Each track of a robotic pool cleaner is driven by one of these wheels, 120,000 a year, and the right one also passes power to a brush. From the axle and the wheel's inner face: the track is 36 mm wide from that face, with teeth 5 mm deep at 10 mm pitch, a 3 mm gap in them at 18 mm, and 420 mm of travel a turn; a 15-tooth pinion and a 14-tooth brush gear (module 2, 20°, from 2 to 12 mm out) have their axes 35 and 36 mm from the axle, and must turn the way the wheel turns; the bushing is 28 mm across, narrows outward by 0.7° and leaves 23.6 mm between shoulders; and a cover disc seats 33 mm out, with barbs 115.3 mm across, 3.1 to 5.6 mm behind its seat. A stalled motor puts 9 N m on the wheel, in gritty pool water.

Gears that turn the same way as the wheel must run inside it, so it carries an internal ring: 15 + 35 = 50 teeth. Acetal moulds accurate teeth and slides well when wet.

A full-height ring tooth would reach in to 48 mm radius and foul the small gears' flanks, which are true only from about 48.6 mm outward. I shorten the teeth to 0.65 module, or 48.7 mm.

The toothed ring stands from the web as its own thin wall, clear of the rim, so no thick section shrinks and pulls the teeth out of round. The rim has 42 grooves for the track. A guide ring 2 mm wide runs in the track's gap and holds it both ways; the mould parts there too.

The web is 2.5 mm thick with four windows and four ribs. The hub is 23 mm long, and its 28.4 mm bore tapers with the bushing, so the 0.4 mm of clearance is even. A small bead inside the outer edge holds the cover's barbs.

CAD program (CadQuery, mm):

```python
"""Front wheel."""

import math
import cadquery as cq

WALL = 2.5
DRAFT = 0.6
TRACK_PITCH = 10
FRONT_TEETH = 42
TRACK_X = 158
TRACK_WIDTH = 36
BAND = 2.6
TOOTH = 5
FRONT_R = FRONT_TEETH * TRACK_PITCH / math.tau
WHEEL_WIDTH, WEB_Z, HUB_LENGTH = 33, 14, 23
GUIDE = 2
GUIDE_Z = TRACK_WIDTH / 2
BUSH_D = 28.4
HUB_D = 33
FRONT_WINDOW = (22, 45)
MODULE = 2
RING_TEETH = 50
BACKLASH = 0.35
GEAR_X = 160


def polar(radius, angle):
    return (radius * math.cos(math.radians(angle)), radius * math.sin(math.radians(angle)))


def level(z):
    return cq.Workplane("XY", origin=(0, 0, z))


def lean(length, draft=DRAFT):
    return abs(length) * math.tan(math.radians(draft))


def shrunk(corners, by):
    """Counterclockwise corners, with every side moved inward."""
    spots = [cq.Vector(*c) for c in corners]
    moved = []
    for before, spot, after in zip(spots[-1:] + spots[:-1], spots, spots[1:] + spots[:1]):
        a, b = (spot - before).normalized(), (after - spot).normalized()
        step = by / (1 + a.dot(b))
        moved.append((spot.x - (a.y + b.y) * step, spot.y + (a.x + b.x) * step))
    return moved


def prism(z, corners, length):
    """An outline drawn up from z (down, if length is negative), which narrows by the draft."""
    return (
        level(z).polyline(corners).close()
        .workplane(offset=length).polyline(shrunk(corners, lean(length))).close()
        .loft(ruled=True)
    )


def turned(corners):
    """Revolves an outline (radius, z) about z."""
    return cq.Workplane("XZ").polyline(corners).close().revolve(360, (0, 0, 0), (0, 1, 0))


def gear_outline(plane, teeth, root, tip, thicker):
    """Involute teeth at 20 degrees, the first on +x."""
    pitch = MODULE * teeth / 2
    base = pitch * math.cos(math.radians(20))

    def involute(r):
        return math.sqrt((r / base) ** 2 - 1) - math.acos(base / r)

    def at(k, r, way):
        half = (math.pi * MODULE / 2 + thicker) / (2 * pitch) + involute(pitch) - involute(r)
        return polar(r, k * 360 / teeth + way * math.degrees(half))

    middle = (root + tip) / 2
    sketch = plane.moveTo(*at(0, root, -1))
    for k in range(teeth):
        if k:
            sketch = sketch.lineTo(*at(k, root, -1))
        sketch = (
            sketch.threePointArc(at(k, middle, -1), at(k, tip, -1))
            .lineTo(*at(k, tip, 1))
            .threePointArc(at(k, middle, 1), at(k, root, 1))
        )
    return sketch.close()


def gear(teeth, root, tip, thicker, z0, z1, closing):
    """Teeth from z0 to z1, whose flanks lean by closing."""
    start = gear_outline(level(z0), teeth, root, tip, thicker)
    end = start.workplane(offset=z1 - z0)
    return gear_outline(end, teeth, root - closing, tip - closing, thicker - 2.5 * closing).loft(ruled=True)


# A toothed rim with a guide ring and a bead for the cap, a web with four windows, and a hub.
tip = FRONT_R - BAND / 2
bore = tip - TOOTH - 0.3 - WALL
root, slope = bore + WALL, lean(WHEEL_WIDTH - WEB_Z, 1)
hub, bush = HUB_D / 2, BUSH_D / 2
rim = [
    polar(r, (k + 0.5) * 360 / FRONT_TEETH + math.degrees(w / r))
    for k in range(FRONT_TEETH)
    for r, w in ((root, -2.2), (tip, -1.7), (tip, 1.7), (root, 2.2))
]

front = (
    prism(GUIDE_Z, rim, WHEEL_WIDTH - GUIDE_Z)
    .union(prism(GUIDE_Z, rim, -GUIDE_Z))
    .union(level(GUIDE_Z - GUIDE / 2).circle(tip + 0.05).extrude(GUIDE))
    .cut(turned([(hub - 0.25, 0), (hub, WEB_Z), (bore - 0.25, WEB_Z), (bore, 0)]))
    .cut(turned([
        (0, HUB_LENGTH), (hub - 0.15, HUB_LENGTH), (hub, WEB_Z + WALL), (bore - slope, WEB_Z + WALL),
        (bore - 0.05, WHEEL_WIDTH - 3), (bore - 0.55, WHEEL_WIDTH - 2.95),
        (bore - 0.4, WHEEL_WIDTH - 1.6), (bore + 0.2, WHEEL_WIDTH), (0, WHEEL_WIDTH),
    ]))
    .cut(turned([(0, 0), (bush + 0.5, 0), (bush, 0.5), (bush - lean(HUB_LENGTH, 0.7), HUB_LENGTH), (0, HUB_LENGTH)]))
)

near, far = FRONT_WINDOW
window = (
    level(WEB_Z).polyline([(5, 5), (70, 14), (14, 70)]).close().extrude(WALL)
    .intersect(level(WEB_Z).circle(far).circle(near).extrude(WALL))
)
rib = prism(
    WEB_Z + 1,
    [(hub - 1, -0.9), (bore + 0.5, -0.9), (bore + 0.5, 0.9), (hub - 1, 0.9)],
    HUB_LENGTH - WEB_Z - 2,
)
for k in range(4):
    front = front.cut(window.rotate((0, 0, 0), (0, 0, 1), 90 * k))
for k in range(4):
    front = front.union(rib.rotate((0, 0, 0), (0, 0, 1), 90 * k))

pitch, face = MODULE * RING_TEETH / 2, GEAR_X - TRACK_X
ring_r = pitch + 4.8
ring = turned([(0, face), (ring_r - lean(WEB_Z + 1 - face, 1), face), (ring_r, WEB_Z + 1), (0, WEB_Z + 1)])
ring = ring.cut(gear(RING_TEETH, pitch - 0.65 * MODULE, pitch + 1.25 * MODULE, BACKLASH / 2 + 0.25, face, WEB_Z + 1, 0.125))

result = front.union(ring)
```
